A combat robot's receiver battery needs a housing on the floor, with a lid that serves as a deck for the receiver and a servo. Datum: box centre on the floor; x forward, z up.

- Battery: 58 × 51 × 15 mm, long side in x. Its leads leave forward at y = 8 to 12, z = 13.
- Lid: 2 mm sheet, 72 × 60 mm plus lugs at the bolts. A 4 mm foam pad under it presses on the battery.
- M3 bolts come up through floor, box and lid at (−5, 34), (−5, −34) and (20, −34).
- A cable tie runs round box and receiver at y = −4.5, through floor slots whose inner edges are at x = ±36.
- The battery must not shift in hard knocks.
- One a year.

For a single box with posts and thin walls, printing is the direct way. PETG is tough enough for knocks. It prints open side up without support, since every wall, rib and post rises straight up.

The outline is 72 × 60 mm, so the ends lie in line with the tie's slots and the tie pulls straight down. Walls and bottom are 2 mm.

At 20 mm high the box is 18 mm deep inside. The 15 mm battery leaves 3 mm for the 4 mm foam, which is squeezed by 1 mm and presses the battery down. Between plain walls the battery would have 5 mm free at each end, 2.5 mm at each side, and only the foam's grip. That is too little: in a knock of 50 g the 105 g battery pushes with about 50 N, while soft foam of 44 × 44 mm, squeezed by a quarter, presses at roughly 5 kPa and grips with about 10 N. So upright ribs stand inside, from the bottom to z = 15: two on each end wall, 4.8 mm deep, and two on each long wall, 2.3 mm deep, which leave 0.2 mm of play all round. They are 3 mm wide and stand 20 mm to either side of the middle, so those on the front wall stay clear of the leads' notch. In an upward knock the same 50 N meet only the foam's press of about 10 N, and the battery lifts. The ribs can't stop that, as the battery goes in from above. So the lid's designer is asked for two strips of hard plastic, 44 × 3 mm and 2.8 mm thick, glued under the lid beside the foam, at y = ±24 and from x = −26 to 18, clear of the servo's tie. They leave 0.2 mm above the battery, and the ribs end below them. Until the lid has them, the battery can lift. The hold is still to be tested with the battery in place.

Three posts, 11 mm across, stand on the outside of the long walls, where the bolts pass clear of the battery. They run the full height and take the clamping right at the bolts. Their holes are 3.6 mm.

A notch 10 mm wide, open at the top from z = 8, lets the leads drop in without threading.

The part in CadQuery (millimetres):

```python
"""Radio box."""

import cadquery as cq

M3 = 3
M4 = 4
M5 = 5
CLEAR = {2: 2.4, M3: 3.4, M4: 4.5, M5: 5.5}
BOX_L = 72
BOX_W = 60
BOX_H = 20
BOX_WALL = 2
BOX_R = 4
BOX_POSTS = [(-5, 34), (-5, -34), (20, -34)]
BOX_LUG = 5.5
RX_PACK = (58, 51, 15)
PACK_PLAY = 0.2  # at each side and end of the battery
RIB_W = 3
RIB_TOP = 15
RIB_PITCH = 40  # keeps the front ribs clear of the leads' notch
END_RIB = (BOX_L - RX_PACK[0]) / 2 - BOX_WALL - PACK_PLAY
SIDE_RIB = (BOX_W - RX_PACK[1]) / 2 - BOX_WALL - PACK_PLAY

box = (
    cq.Workplane("XY")
    .box(BOX_L, BOX_W, BOX_H, centered=(True, True, False))
    .edges("|Z")
    .fillet(BOX_R)
    .faces(">Z")
    .shell(-BOX_WALL)
)

# ribs that keep the battery in place
end_ribs = (
    cq.Workplane("XY", origin=(0, 0, BOX_WALL))
    .rarray(BOX_L - 2 * BOX_WALL - END_RIB, RIB_PITCH, 2, 2)
    .rect(END_RIB, RIB_W)
    .extrude(RIB_TOP - BOX_WALL)
)
side_ribs = (
    cq.Workplane("XY", origin=(0, 0, BOX_WALL))
    .rarray(RIB_PITCH, BOX_W - 2 * BOX_WALL - SIDE_RIB, 2, 2)
    .rect(RIB_W, SIDE_RIB)
    .extrude(RIB_TOP - BOX_WALL)
)
box = box.union(end_ribs).union(side_ribs)

posts = cq.Workplane("XY").pushPoints(BOX_POSTS)
box = box.union(posts.circle(BOX_LUG).extrude(BOX_H))
box = box.cut(
    cq.Workplane("XY")
    .pushPoints(BOX_POSTS)
    .circle(CLEAR[M3] / 2 + 0.1)
    .extrude(BOX_H)
)

# for the pack's leads
notch = cq.Workplane("XY", origin=(BOX_L / 2, 10, BOX_H - 12)).box(
    3 * BOX_WALL, 10, 12, centered=(True, True, False)
)
box = box.cut(notch)

result = box
```
